Behind a flat cover in a robot's elbow run a belt and motor leads. This part seals the cover to the cast housing.

Sizes are from the middle of the cover's lower edge:
- Cover: 142 mm wide, lower corners 6 mm radius. Its sides meet the top edge at 145 mm, with 29 mm radii; the top slopes up to a ridge at 157 mm, rounded with 150 mm.
- Housing rim under the cover: 8 mm wide along the lower edge, 11 mm elsewhere, with a 14 mm boss at each screw.
- M4 screws at (±21, 6), (±62, 16), (±62, 64), (±62, 112) and (±24, 146).
- The cover may stand 1 mm off the housing at most.
- Oil mist and dust; the cover comes off for belt changes.
- 300 a year.

Oil mist calls for nitrile rubber. The screws are never more than 51 mm apart, so a thin solid sheet stays pressed between them. I take 1 mm, squeezed by 20 % to 0.8 mm, which keeps the cover within its limit.

The outer edge follows the cover. The band is 7 mm wide at the sides and 8 mm along the foot, so it stays on the housing's rim all round. The screws sit too far inward for a band of that width, so each gets an 11 mm eye with a 4.5 mm hole. The eyes lie on the 14 mm bosses and keep the gasket in place while the cover is put back.

Laser cutting makes the outline, eyes and holes in one go and needs no die.

CAD program (CadQuery, mm):

```python
"""Elbow gasket. The middle of the cover's lower edge is at x = 0, y = 82; z = 0 lies on the housing."""

import cadquery as cq

CLEARANCE = {3: 3.4, 4: 4.5, 5: 5.5, 6: 6.6, 8: 9, 10: 11, 12: 13.5, 16: 18}
RUBBER_T, RUBBER_EYE = 1, 11  # the elbow cover's flat gasket: free, and round each screw
CASE_W = 144
CASE_SHOULDER = 227
CASE_RIDGE = 240
CASE_R = 30
CASE_WALL = 8
LID_LOW = 82
LID_SCREWS = [(s * x, z) for x, z in ((21, 88), (62, 98), (62, 146), (62, 194), (24, 228)) for s in (1, -1)]
LID_SCREW_D = 4


def lid_plan(inset, low):
    half = CASE_W / 2 - inset
    shoulder = CASE_SHOULDER - inset + 1
    points = [(-half, low), (half, low), (half, shoulder), (0, CASE_RIDGE - inset), (-half, shoulder)]
    return (
        cq.Sketch()
        .polygon(points + points[:1])
        .vertices(">>Y[-2]")
        .fillet(CASE_R - inset)
        .reset()
        .vertices(">Y")
        .fillet(150)
        .reset()
        .vertices("<Y")
        .fillet(6)
        .reset()
    )


opening = cq.Workplane("XY").placeSketch(lid_plan(CASE_WALL, LID_LOW + CASE_WALL)).extrude(RUBBER_T)

gasket = (
    cq.Workplane("XY")
    .placeSketch(lid_plan(1, LID_LOW))
    .extrude(RUBBER_T)
    .cut(opening)
    .pushPoints(LID_SCREWS)
    .circle(RUBBER_EYE / 2)
    .extrude(RUBBER_T)
    .pushPoints(LID_SCREWS)
    .circle(CLEARANCE[LID_SCREW_D] / 2)
    .cutBlind(RUBBER_T)
)

result = gasket
```
